One pin links the balancer of a palletizing robot to its lower arm. The arm has two iron lugs, each 28 mm thick and 50 mm apart, both bored 40. Between them sits the balancer's eye with a bronze bush, 40 bore and 40 long, which swings on the pin with every stroke.

The pull is up to 18 kN and never drops to zero in work. The pin must neither turn in the lugs nor wander out. For service it has to come out toward the robot's middle, where 200 mm are free, and after years in place it may sit tight. Before that, an M24 jack screw through the balancer's rear cap pushes on the rod and takes the springs' pull off the pin. The bush is greased. One per robot, 200 robots a year.

The bush sets the diameter: 40 mm, less 0.04 to slide. Its pressure is 18,000 / (40 × 40) = 11 MPa. Between the lugs the pin bends with about 9 kN × 29 mm = 261 N m, or 42 MPa.

Wear matters more than strength, so I turn it from 42CrMo4, induction-harden it where the bush swings, and grind it. The ends in the lugs stay soft, as nothing moves there.

The shank reaches 106 mm, through both lugs. A head 48 across stands on the side toward the robot's middle, 1.5 mm clear of the lug's cast face. The pin is not pushed home against it: its cross hole would then lie 1.5 mm off the lug's, and the screw, centred by its thread in the lug, allows only (9 − 8) / 2 = 0.5. A 9 mm hole crosses the shank 14 mm from the lug's face, in the middle of that lug. An M8 screw through lug and pin keeps the pin from turning and from coming out.

The head has an M8 thread for a puller, in case the pin sits tight. The puller is used only once the jack screw carries the springs: until then at least 6.8 kN stands on the pin, and the eye would snap back as the pin leaves it.

The part in FreeCAD (millimetres):

```python
"""Lug pin."""

import math

import FreeCAD as App
import Part
from FreeCAD import Vector


def turned(profile):
    """A solid about z from its half section (radius, z)."""
    points = [Vector(r, 0, z) for r, z in profile]
    face = Part.Face(Part.makePolygon(points + points[:1]))
    return face.revolve(Vector(0, 0, 0), Vector(0, 0, 1), 360)


LUG_ANGLE = 201  # direction of the cross hole round the pin's axis
M8_PITCH, M8_DRILL, M8_CLEAR = 1.25, 6.8, 9  # ISO 261, ISO 273
LEAD = 0.8  # lead-in chamfers
SLIP = 0.04

LUG_WIDTH = 106
LUG_CROSS = 14
BUSH = (40, 44)  # ISO 3547 wrapped bushes
LUG_PIN_HEAD = 14  # with a thread for a puller

shank = (BUSH[0] - SLIP) / 2
head = 48 / 2
shoulder = 1.5
pin = turned([
    (0, -LUG_WIDTH),
    (shank - LEAD, -LUG_WIDTH),
    (shank, -LUG_WIDTH + LEAD),
    (shank, shoulder),
    (head - LEAD, shoulder),
    (head, shoulder + LEAD),
    (head, LUG_PIN_HEAD - LEAD),
    (head - LEAD, LUG_PIN_HEAD),
    (0, LUG_PIN_HEAD),
])

# Tapped hole for the puller
point = math.tan(math.radians(31))  # a drill's 118 degree point
major, core = 8 / 2, M8_DRILL / 2
thread_end = LUG_PIN_HEAD - 12
drill_end = thread_end - 3 * M8_PITCH
tapped = turned([
    (0, LUG_PIN_HEAD + 1),
    (major, LUG_PIN_HEAD + 1),
    (major, thread_end),
    (core, thread_end),
    (core, drill_end),
    (0, drill_end - point * core),
])

# Cross hole, right through the shank
angle = math.radians(LUG_ANGLE)
way = Vector(math.cos(angle), math.sin(angle), 0)
reach = BUSH[0] / 2 + 1
cross = Part.makeCylinder(M8_CLEAR / 2, 2 * reach, way * -reach + Vector(0, 0, -LUG_CROSS), way)

result = pin.cut(tapped).cut(cross)
Part.show(result)
```
